The tub is the lower body of an indoor cat litter box and carries everything else; 20,000 are needed a year. Measured from the body's middle on the floor, with x toward the entry, it meets these neighbours:
four 34 mm load cells, each with a foot under it, seated at (-215, -118, 53), (275, -165, 31), (300, -55, 37) and (-45, 198, 37); a cradle whose underside rests at z 237 over (-285, ±115), (-168, 0), (-110, ±185) and (244, ±189); and a waste drawer 304 mm wide, from z 58 to a rim at 122 (only its front stands up to 142), which starts at x -115 and slides out toward +x. A removable dome stands at z 196 on an oval of about 815 x 534 mm, and an M12 power socket faces +y at (-170, 222, 100). Two light-beam boards lie at z 123.5, one at y -168 and one at y 168, each on screws at x 51.5 and 86.5. A reed sensor lies at z 107.7 on screws at (-130, 61) and (-130, 75). Two ears on the drawer's back, with their undersides at z 115.7, hold magnets at (-123, 0) for the catch and (-123, 60) for the reed sensor. It carries the box and a 10 kg cat, and spilled urine must neither stay inside nor reach the cells.

So many neighbours at fixed heights call for one moulding, in ABS with 3 mm walls, which thicken to 4.5 mm in the outer band under the dome. It draws vertically; only the drawer's window and the socket's hole need slides. Seven hollow posts rise to z 237 under the cradle. They taper from 25 mm at the floor to under 8 mm at the tip, so they stand stiffly without thick plastic.

The floor falls 1.5 degrees toward the entry, to a 10 mm drain at x 364. A second drain opens where the sprue is drilled out. Each load cell sits in a well of its own, and a kerb 5 mm high round the well turns liquid away.

The drawer slides on two ribs at y ±110 with their tops at z 58. Low guides keep it straight and a cross rib stops it. A thin lip above the outer band carries and centres the dome. A hollow post behind the drawer holds a magnet that keeps it shut. Three hollow plinths carry the beam boards and the reed sensor.

The part in CadQuery (millimetres):

```python
"""Tub."""

import math
import cadquery as cq


def sin(angle):
    return math.sin(math.radians(angle))


def cos(angle):
    return math.cos(math.radians(angle))


def tan(angle):
    return math.tan(math.radians(angle))


WALL = 3
DRAFT = 1
RIB_DRAFT = 0.55
ROUND, RIB_ROUND = WALL / 2, 1.2  # inside corners between walls, and the roots of ribs
PILOT = {2.2: 1.7, 2.9: 2.3, 3.5: 2.8}  # for thread-forming screws
BOSS = {2.2: 2.5, 2.9: 3.2, 3.5: 3.8}  # radius at the tip
LEAD_HOLE = 10
FULL = 2.9  # how full the plan is; 2 would be an ellipse
STEP = 15  # degrees between the stations round the plan
BAND_TOP, TUB_LIP_TOP = 176, 196
TUB_ROWS = [(51, 1.5, 18, 354, 228), (79, 1, 8, 384, 251), (130, 0, 4, 390, 256), (140, 0, 3, 393, 258), (149, 0, 2, 399, 262), (157, 0, 0, 409, 269), (BAND_TOP, 0, 0, 410, 269.5)]  # z, fall toward +x in degrees, shift, half length, half width
TUB_OFFSETS = [(1, 0.4), (0.4, 1), (0.1, 1), (0.4, 1), (0.6, 0.9), (0.7, 1.45), (0, 1.5)]  # each row's move up and in, for 1 mm of wall
TUB_LIP = (407.8, 267.3)
FEET = [(-215, -118, 31, 49), (275, -165, 24, 27), (300, -55, 24, 33), (-45, 198, 24, 33)]  # x, y, radius and height of the collar
CELL_R = 17
CELL_SCREW = 14.2
CELL_SEAT = 4
CELL_LEAD = -6
POSTS = [(-285, -115), (-285, 115), (-168, 0), (-110, -185), (-110, 185), (244, -189), (244, 189)]
DRAIN, DRAIN_X, TUB_SPRUE_X = 10, 364, 50  # a drain at the floor's low end, and one where the sprue is drilled out
KERB_H, KERB_T = 5, 2.2  # round the load cells' wells
JACK_X, JACK_Y, JACK_Z, NICHE_W, NICHE_TOP = -170, 222, 100, 44, 122  # DC socket 5.5 x 2.1, M12
DRAWER_BACK = -115
DRAWER_HALF = 152
DRAWER_LOW = 58
DRAWER_TOP = 122
DRAWER_DRAFT = 1.5
DRAWER_PLAY = 1
RUNNER_Y = 110
RUNNER_START = -90
RUNNER_END = 330
GUIDE_TOP = 70
GUIDE_END = 195
WAY_OUT = 143  # the window's top; nothing over the drawer hangs lower
MAGNET_D, MAGNET_T = 10, 4
CATCH_X, CATCH_R, CATCH_Z, CATCH_FLOOR, CATCH_GAP = DRAWER_BACK - 8, 7, DRAWER_TOP - 5.2, 1.1, 0.8
POST_X, POST_TOP = CATCH_X - 3, CATCH_Z - CATCH_FLOOR - CATCH_GAP  # the post's magnet lies further in, and draws the drawer against its stop
FLAG_Y = 60
REED_W = 14
REED_H = 6
REED_PITCH = 14
REED_X, REED_Y, REED_Z = CATCH_X - REED_W / 4, FLAG_Y + 8, CATCH_Z - CATCH_FLOOR - 2 - REED_H
JOINT = 205
PORT_X = (-45, JOINT - 22)
DECK = 240
BEAM_HOLE = 17.5
BIN_BEAM_X, BIN_BEAM_Y, BIN_BEAM_Z = sum(PORT_X) / 2, 168, DRAWER_TOP + 1.5  # middle of the light-beam boards; their undersides lie 1.5 over the drawer's rim


def outline(points):
    """A face in the XZ plane through corners (r, z) or (r, z, radius)."""
    face = cq.Face.makeFromWires(cq.Wire.makePolygon([cq.Vector(p[0], 0, p[1]) for p in points], close=True))
    for r, z, radius in (p for p in points if len(p) > 2):
        corner = min(face.Vertices(), key=lambda vertex: (vertex.Center() - cq.Vector(r, 0, z)).Length)
        face = face.fillet2D(radius, [corner])
    return face


def pad(x0, x1, y0, y1, root, tip, radius=0, draft=DRAFT):
    """A block from root up to tip, narrowing by the draft."""
    base = cq.Sketch().rect(abs(x1 - x0), abs(y1 - y0))
    if radius:
        base = base.vertices().fillet(radius)
    return cq.Workplane("XY", origin=((x0 + x1) / 2, (y0 + y1) / 2, root)).placeSketch(base).extrude(tip - root, taper=draft)


def turned(points, at):
    """A profile (r, z) revolved about the z axis, at each of the places."""
    body = cq.Solid.revolve(outline(points), 360, cq.Vector(0, 0, 0), cq.Vector(0, 0, 1))
    return cq.Workplane("XY").pushPoints(at).eachpoint(lambda place: body.moved(place))


def pegs(at, radius, root, tip, draft=RIB_DRAFT):
    """Round pegs of that radius at the tip, wider toward the root."""
    return turned([(0, root), (radius + abs(tip - root) * tan(draft), root), (radius, tip), (0, tip)], at)


def bores(at, d, start, end):
    return pegs(at, d / 2, start, end, 0)


def pilots(at, screw, mouth, floor):
    """Pilot holes with a lead-in."""
    r, way = PILOT[screw] / 2, math.copysign(0.4, floor - mouth)
    return turned([(0, mouth), (r + 0.4, mouth), (r, mouth + way), (r, floor), (0, floor)], at)


def plan_point(a, b, angle, z):
    r = (abs(cos(angle)) ** FULL + abs(sin(angle)) ** FULL) ** (-1 / FULL)
    return cq.Vector(a * r * cos(angle), b * r * sin(angle), z)


def ring(points):
    """A closed spline through the stations."""
    points = points[9:] + points[:9]
    return cq.Wire.assembleEdges([cq.Edge.makeSpline(points, periodic=True, parameters=[float(i) for i in range(len(points) + 1)])])


def plan(z, fall, shift, a, b):
    points = [plan_point(a, b, angle, z) + cq.Vector(shift, 0, 0) for angle in range(0, 360, STEP)]
    return ring([p - cq.Vector(0, 0, p.x * tan(fall)) for p in points])


def plans(rows):
    """A ruled loft through plans (z, half length, half width)."""
    return cq.Workplane(obj=cq.Solid.makeLoft([plan(z, 0, 0, a, b) for z, a, b in rows], True))


def tub_rows(inset):
    return [(z + up * inset, fall, shift, a - inward * inset, b - inward * inset) for (z, fall, shift, a, b), (up, inward) in zip(TUB_ROWS, TUB_OFFSETS)]


def floor_height(x):
    return TUB_ROWS[0][0] - x * tan(TUB_ROWS[0][1])


def band(rows):
    """The skin of a smooth loft, without its ends."""
    return cq.Workplane(obj=cq.Solid.makeLoft(rows)).faces("not %PLANE").val()


def tub_form(inset=0.0):
    """The tub as one solid, with the wells over the feet and the socket's niche."""
    rows = [plan(*row) for row in tub_rows(inset)]
    bands = [band(part) for part in (rows[:2], rows[1:3], rows[2:6], rows[5:])]
    ends = [cq.Face.makeFromWires(rows[0]), cq.Face.makeFromWires(rows[-1])]
    form = cq.Workplane(obj=cq.Solid.makeSolid(cq.Shell.makeShell([ends[0], *bands, ends[1]])).fix())
    niche = (
        pad(JACK_X - NICHE_W / 2 - inset, JACK_X + NICHE_W / 2 + inset, JACK_Y - inset - (JACK_Z - 40) * tan(DRAFT), 300, 40, NICHE_TOP + inset, 5 + inset)
        .faces(">Z").edges().fillet(ROUND + inset)
    )
    if inset:
        rings = form.edges().filter(lambda edge: edge.IsClosed()).vals()
        floor, chamfer_top, _, cove_top, _ = sorted(rings, key=lambda edge: edge.Center().z)
        form = form.newObject([floor, chamfer_top, cove_top]).fillet(WALL)
    for x, y, radius, low in FEET:
        top, ceiling = floor_height(x) + 8, low + CELL_SEAT + 1.5
        if inset:
            floor = ceiling + inset
            form = form.union(turned([(0, top), (radius - inset + (top - floor) * tan(DRAFT), top), (radius - inset, floor, RIB_ROUND), (0, floor)], [(x, y)]))
        else:
            collar = turned([(0, top), (radius + 0.6, top), (radius, low, 1), (radius - 2.6, low), (radius - 2.8, ceiling, RIB_ROUND), (0, ceiling)], [(x, y)])
            # the collar's root on the underside of the floor
            root = cq.selectors.BoxSelector((x - radius - 2, y - radius - 2, ceiling + 0.5), (x + radius + 2, y + radius + 2, top), boundingbox=True)
            form = form.union(collar).edges(root).fillet(RIB_ROUND)
    form = form.cut(niche)
    if inset:
        # the niche's brink: the edges there that are not the niche's own
        reach = NICHE_W / 2 + inset + 1
        around = cq.selectors.BoxSelector((JACK_X - reach, JACK_Y - inset - 10, 39), (JACK_X + reach, 301, NICHE_TOP + inset + 1), boundingbox=True)
        own = cq.Compound.makeCompound(niche.edges().vals())
        form = (
            form.edges(around)
            .filter(lambda edge: own.distance(cq.Vertex.makeVertex(*edge.positionAt(0.5).toTuple())) > 0.01)
            .fillet(RIB_ROUND)
        )
    return form


def drawer_half(z):
    return DRAWER_HALF - (DRAWER_TOP - z) * tan(DRAWER_DRAFT)


def window_cut():
    """The drawer's opening."""
    low, start, end = DRAWER_LOW - DRAWER_PLAY, RUNNER_END + 1, 470
    flare = (end - start) * tan(RIB_DRAFT)
    lower, upper = drawer_half(low) + DRAWER_PLAY + flare, drawer_half(WAY_OUT) + DRAWER_PLAY + flare
    return (
        cq.Workplane(cq.Plane(origin=(end, 0, 0), xDir=(0, -1, 0), normal=(-1, 0, 0)))
        .polyline([(-lower, low - flare), (lower, low - flare), (upper, WAY_OUT + flare), (-upper, WAY_OUT + flare)])
        .close()
        .extrude(end - start + 16, taper=RIB_DRAFT)
    )


def jack_cut():
    plane = cq.Plane(origin=(JACK_X, JACK_Y - WALL - 0.2, JACK_Z), xDir=(-1, 0, 0), normal=(0, 1, 0))
    flats = cq.Workplane(plane).rect(14, 11.3).extrude(110)
    return cq.Workplane(plane).circle(6.15).extrude(110).intersect(flats)


def cell_screws(x, y):
    return [(x, y - CELL_SCREW), (x, y + CELL_SCREW)]


def both_sides(points):
    return [(x, side * y) for x, y in points for side in (-1, 1)]


BIN_BEAM_SCREWS = both_sides([(BIN_BEAM_X - BEAM_HOLE, BIN_BEAM_Y), (BIN_BEAM_X + BEAM_HOLE, BIN_BEAM_Y)])
REED_HOLES = [(-REED_W / 4, side * REED_PITCH / 2) for side in (-1, 1)]
REED_SCREWS = [(REED_X + x, REED_Y + y) for x, y in REED_HOLES]


def plinth(body, screws, top):
    """A hollow stand on the tub's floor, with a boss for each of two screws."""
    (x0, y0), (x1, y1) = screws
    floor, roof = floor_height((x0 + x1) / 2), top - 9

    def block(inset, root):
        reach = 7 - inset + (roof - root) * tan(2)
        return pad(x0 - reach, x1 + reach, y0 - reach, y1 + reach, root, roof - inset, reach - 1, 2)

    return (
        body.union(block(0, floor + WALL / 2))
        .cut(block(2.4, floor - 2))
        .union(pegs(screws, BOSS[2.9], roof, top))
        .cut(pilots(screws, 2.9, top, roof))
    )


# runners, guides and the stop of the drawer
back = DRAWER_BACK + (DRAWER_TOP - GUIDE_TOP) * tan(DRAWER_DRAFT) + 0.2
ribs = pad(back - 2.6, back, -RUNNER_Y - 10, RUNNER_Y + 10, 40, GUIDE_TOP, draft=RIB_DRAFT)
for side in (-1, 1):
    ribs = ribs.union(pad(RUNNER_START, RUNNER_END - 16, side * RUNNER_Y - 1.2, side * RUNNER_Y + 1.2, 40, DRAWER_LOW, draft=RIB_DRAFT))
    ribs = ribs.union(pad(DRAWER_BACK - 4, GUIDE_END, side * (drawer_half(GUIDE_TOP) + 0.2), side * (drawer_half(GUIDE_TOP) + 2.8), 40, GUIDE_TOP, draft=RIB_DRAFT))
lead_way = (
    cq.Workplane(cq.Plane(origin=(255, -RUNNER_Y, DRAWER_LOW + 1), xDir=(1, 0, 0), normal=(0, 0, -1)))
    .rect(20, 10)
    .extrude(DRAWER_LOW + 1 - 49, taper=10)
)
ribs = ribs.cut(lead_way)  # a load cell's lead passes here

room = tub_form(WALL).cut(ribs)

inner = tub_rows(WALL)[-1][3:]
lip = plans([(BAND_TOP, *TUB_LIP), (TUB_LIP_TOP, TUB_LIP[0] - 0.25, TUB_LIP[1] - 0.25)]).cut(
    plans([(BAND_TOP, *inner), (TUB_LIP_TOP, inner[0] + 0.25, inner[1] + 0.25)])
)

top = DECK - WALL
tub = tub_form().cut(room).union(lip).cut(window_cut()).cut(jack_cut())

for x, y in POSTS:  # hollow posts under the cradle
    low = floor_height(x) + 1
    tub = tub.union(turned([(0, low), (12.5, low), (7.5, top - 17), (BOSS[3.5] + 0.3, top - 13), (BOSS[3.5], top), (0, top)], [(x, y)]))
    tub = tub.cut(turned([(0, low - 3), (10.1, low - 3), (5, top - 18), (2.5, top - 15.5), (0, top - 15.5)], [(x, y)]))
tub = tub.cut(pilots(POSTS, 3.5, top, top - 13))

tub = plinth(tub, BIN_BEAM_SCREWS[::2], BIN_BEAM_Z)
tub = plinth(tub, BIN_BEAM_SCREWS[1::2], BIN_BEAM_Z)
tub = plinth(tub, REED_SCREWS, REED_Z)

for x, y, radius, low in FEET:  # the load cells' seats, and kerbs that keep them dry
    seat, floor, inner = low + CELL_SEAT, floor_height(x) + WALL / 2, radius - WALL + 0.6
    tub = (
        tub.union(turned([(inner, floor), (inner + KERB_T, floor), (inner + KERB_T - 0.1, floor + WALL / 2 + KERB_H), (inner + 0.1, floor + WALL / 2 + KERB_H)], [(x, y)]))
        .union(turned([(CELL_R - 4.6, seat), (CELL_R - 0.5, seat), (CELL_R - 0.4, seat + 1.5), (CELL_R - 4.7, seat + 1.5)], [(x, y)]))
        .union(pegs(cell_screws(x, y), BOSS[2.9], seat + 4, seat + 9))
        .cut(pilots(cell_screws(x, y), 2.9, seat, seat + 9))
        .cut(bores([(x + CELL_LEAD, y)], LEAD_HOLE, seat, seat + 5))
    )

inside = max(tub.faces("%PLANE").filter(lambda face: face.normalAt().z > 0).vals(), key=lambda face: face.Area())
roots = [edge for root in inside.innerWires() for edge in root.Edges()]
tub = tub.newObject(roots).fillet(RIB_ROUND)  # the roots of what stands free on the floor so far

tub = (
    tub.union(pegs([(POST_X, 0)], CATCH_R, floor_height(POST_X) + 1, POST_TOP, 2))  # a hollow post carries the drawer's catch
    .cut(pegs([(POST_X, 0)], CATCH_R - 2.2, floor_height(POST_X) - 2, POST_TOP - MAGNET_T - 2.2, 2))
    .cut(bores([(POST_X, 0)], MAGNET_D + 0.1, POST_TOP, POST_TOP - MAGNET_T))
)
for x in (TUB_SPRUE_X, DRAIN_X):
    tub = tub.cut(bores([(x, 0)], DRAIN, floor_height(x) - 1, floor_height(x) + WALL + 1))

result = tub
```
